- Role: return conductor of a potted three-phase rectifier. It feeds 50 A DC from the minus terminal to three diode cells and passes their heat, 50 W, down into a ceramic plate.
- Origin: centre of the plate's top face; x along, y across, z up. The plate is 50 x 25 mm with 7 mm corner radii; what lies on it stays 2.5 mm inside its edge.
- Cell contacts, 4 mm round, soldered on top at x = -18, -5 and 8, y = -3.
- Terminal at x = -15.5, y = -10.5, upright, M3 screw at z = 15.7, outer face within y = -11; 40 N upward pull.
- The plus conductor lies beyond y = 2. Its leg comes down at x = 14 to y = -2.2, slants to (11.75, -7) and goes on down at x = 11.75. Clearance 2 mm at 540 V.
- Phase conductors cross at z = 2.7; leave 1.5 mm.
- Potted, apart from the terminal's top 12 mm.
- Quantity: 100,000 a year.

Three contacts in a row call for a straight bar, as wide as the plus conductor allows, since width serves both current and heat. It spans y = -8.5 to -0.5, which leaves 2.5 mm to the plus rail. At 0.8 mm thick that is 6.4 mm², or 7.8 A/mm² at 50 A.

The bar runs from x = -22 to about x = 11. That end is slanted by 25°, parallel to the plus leg and 2.5 mm from it. A square end at the same clearance would have to stop near x = 9, short of the last contact's edge at x = 10.

About 250 mm² lies on the plate, so a 0.05 mm silicone film of 2 W/mK under it costs about 5 K at 50 W.

The 7.5 mm blade is bent up from the same strip and has a 3.4 mm hole for M3 and two edge notches. The part is stamped in copper ETP and nickel-plated, so that it solders well.

The part in CadQuery (millimetres):

```python
"""Minus rail."""

from math import cos, radians, tan
import cadquery as cq

FLOOR_Z = 16.2
STRIP_T, BEND_R, CORNER_R = 0.8, 0.8, 0.4
BLADE_W, BLADE_Y, BLADE_TOP = 7.5, 10.5, 35.6  # 3.1 of air to the earthed heat sink, bare from y = -14 outward; IEC 60664-1 asks 3 for the 4 kV surge of 230/400 V mains
DC_X = 15.5
HOLE_D, HOLE_DOWN = 3.4, 3.1  # ISO 273 clearance for an M3 screw and ring lug
NOTCH_D, NOTCH_DEPTH, NOTCH_DOWN = 1.8, 0.5, 5.6
NOTCH_X = BLADE_W / 2 + NOTCH_D / 2 - NOTCH_DEPTH
BEND_Y = -BLADE_Y + STRIP_T / 2 + BEND_R
INSULATOR_T = 0.6
RAIL_W = 8
RAIL_GAP = 2.5
RAIL_END = 22
FOOT_R = 1.5
NECK_Y, KNEE_Y, SLANT = -8.5, -7, 25  # where the rails meet their blades, and how the plus leg passes the minus rail
DC_INNER, DC_OUTER = DC_X - BLADE_W / 2, DC_X + BLADE_W / 2
RAIL_Z = FLOOR_Z + INSULATOR_T


def minus_foot():
    # Under three chips, slanted off where the plus rail's leg passes
    far, end = NECK_Y + RAIL_W, DC_INNER - RAIL_GAP / cos(radians(SLANT))
    return [(-DC_INNER, BEND_Y, 0), (-DC_INNER, NECK_Y, CORNER_R),
            *[(end + (y - KNEE_Y) * tan(radians(SLANT)), y, FOOT_R) for y in (NECK_Y, far)],
            (-RAIL_END, far, FOOT_R), (-RAIL_END, KNEE_Y, 2 * FOOT_R), (-DC_OUTER, NECK_Y, CORNER_R), (-DC_OUTER, BEND_Y, 0)]


foot = minus_foot()
height = BLADE_TOP - RAIL_Z

blade_x = (foot[0][0] + foot[-1][0]) / 2
root = STRIP_T + BEND_R

strip = cq.Workplane("XY").polyline([corner[:2] for corner in foot]).close().extrude(STRIP_T)
for x, y, radius in foot[1:-1]:
    corner = cq.selectors.NearestToPointSelector((x, y, STRIP_T / 2))
    strip = strip.edges("|Z").edges(corner).fillet(radius)

bend = (
    cq.Workplane("XZ", origin=(blade_x, BEND_Y, 0))
    .moveTo(0, STRIP_T / 2)
    .rect(BLADE_W, STRIP_T)
    .revolve(90, (0, root, 0), (-1, root, 0))
)

blade = (
    cq.Workplane("XZ", origin=(blade_x, -BLADE_Y, height))
    .moveTo(0, -(height - root) / 2)
    .rect(BLADE_W, height - root)
    .extrude(STRIP_T / 2, both=True)
    .edges("|Y and >Z")
    .fillet(CORNER_R)
    .pushPoints([(0, -HOLE_DOWN)])
    .circle(HOLE_D / 2)
    .cutBlind(STRIP_T, both=True)
    .pushPoints([(-NOTCH_X, -NOTCH_DOWN), (NOTCH_X, -NOTCH_DOWN)])
    .circle(NOTCH_D / 2)
    .cutBlind(STRIP_T, both=True)
)

result = strip.union(bend).union(blade)
```
